- Carry the rearmost of three live 480 V bus bars in front of an earthed steel pan, inside an indoor panelboard.
- Datum: the pan's front face, at the middle hole of the bar. The bar is 55 mm wide, its back stands 29 mm above the pan, and it has 18 mm holes at 0 and ±114.3 mm up the panel.
- M8 bolts in 12 mm insulating tubes pass through at ±114.3 mm. They clamp the whole bus with 5 kN each.
- From the front, 17.4 mm spigots come through all three bar holes and reach 8 mm behind the bar.
- Breakers grip both edges of the bar: nine poles a side at 38.1 mm, the middle one at the datum. Their shrouds need a guide at each pole's centre.
- Keep 25.4 mm through air from bar to pan.
- 2,000 a year.

The part has to hold a live bar off earthed steel, take 10 kN of clamping and leave the bar's edges free for the breakers. It is compression moulded in BMC, with 1° of draft.

- **Spine.** It is 26 mm wide, so about 15 mm of bar stays free on each side. It puts the bar 29 mm from the pan, against the 25.4 asked.
- **Cores.** Six pockets from the back leave walls of about 4 mm instead of a thick block. Some 3,500 mm² remains at the weakest level, so the clamp presses 10,000 / 3,500 = 2.9 MPa.
- **Sockets.** They are 8.5 mm deep for 8 mm of spigot. The 0.5 mm left makes the bar, not the spigots, carry the clamping force.
- **Floor.** It is 5 mm thick and 97 mm wide. Nine ribs, 4 mm wide and 7 high, guide the shrouds. A tongue 87 mm wide extends its upper end by 7 mm.

CAD program (CadQuery, mm):

```python
"""Rear insulator."""

from math import radians, tan
import cadquery as cq

SIDES = (-1, 1)
DRAFT = 1
POLE, POLES = 38.1, 9  # a side
STACK_LONG = 340
BOLT_PITCH = 3 * POLE
BAR_PITCH = 33
BAR_H = [29 + BAR_PITCH * k for k in range(3)]
STACK_HOLES_Y = [k * BOLT_PITCH for k in (-1, 0, 1)]
STACK_SLEEVE = 12
STACK_HOLE = 18
PLAY = 0.4  # on the diameter of the sleeves
SPIGOT_NEST, END_GAP, FIN_BEYOND = 8, 0.5, 13
SPINE_W, SPINE_LONG, SPINE_WALL = 26, STACK_LONG - 2 * FIN_BEYOND, 4
SPINE_CELLS = [(s * y, long) for s in SIDES for y, long in ((35, 44), (81, 40), (140, 25))]
REAR_W, REAR_FLOOR, REAR_RIB, REAR_RIB_H, REAR_TIP_W, REAR_TIP = 97, 5, 4, 12, 87, 177


def drafted(d, high, opens=False):
    """A moulded boss or bore that rises from diameter d and narrows, or opens, by the draft."""
    return cq.Solid.makeCone(d / 2, d / 2 + (1 if opens else -1) * high * tan(radians(DRAFT)), high)


def spine_cells(body, z, deep):
    """Cores the spine of a stack insulator from its face at z."""
    for y, long in SPINE_CELLS:
        cell = cq.Sketch().rect(SPINE_W - 2 * SPINE_WALL, long).vertices().fillet(SPINE_WALL / 2)
        body = body.cut(cq.Workplane("XY", origin=(0, y, z)).placeSketch(cell).extrude(deep, taper=DRAFT))
    return body


def stack_sockets(body, back, front):
    """Bores for the sleeves, each with a socket for a spigot at its front."""
    for d, z in ((STACK_SLEEVE + PLAY, back), (STACK_HOLE - PLAY / 2, front - SPIGOT_NEST - END_GAP)):
        bore = drafted(d, front - z, opens=True)
        for y in STACK_HOLES_Y:
            body = body.cut(cq.Workplane(obj=bore.translate(cq.Vector(0, y, z))))
    return body


insulator = (
    cq.Workplane("XY")
    .polyline([
        (-REAR_W / 2, -STACK_LONG / 2),
        (REAR_W / 2, -STACK_LONG / 2),
        (REAR_W / 2, STACK_LONG / 2),
        (REAR_TIP_W / 2, STACK_LONG / 2),
        (REAR_TIP_W / 2, REAR_TIP),
        (-REAR_TIP_W / 2, REAR_TIP),
        (-REAR_TIP_W / 2, STACK_LONG / 2),
        (-REAR_W / 2, STACK_LONG / 2),
    ])
    .close()
    .extrude(REAR_FLOOR, taper=DRAFT)
)
ribs = (
    cq.Workplane("XY", origin=(0, 0, REAR_FLOOR))
    .rarray(1, POLE, 1, POLES)  # the ribs guide the breakers' shrouds
    .rect(REAR_W - 1, REAR_RIB)
    .extrude(REAR_RIB_H - REAR_FLOOR, taper=DRAFT)
)
spine = (
    cq.Workplane("XY", origin=(0, 0, REAR_FLOOR))
    .rect(SPINE_W, SPINE_LONG)
    .extrude(BAR_H[0] - REAR_FLOOR, taper=DRAFT)
)
insulator = insulator.union(ribs).union(spine)
insulator = spine_cells(insulator, 0, BAR_H[0] - REAR_FLOOR)
insulator = stack_sockets(insulator, 0, BAR_H[0])

result = insulator
```
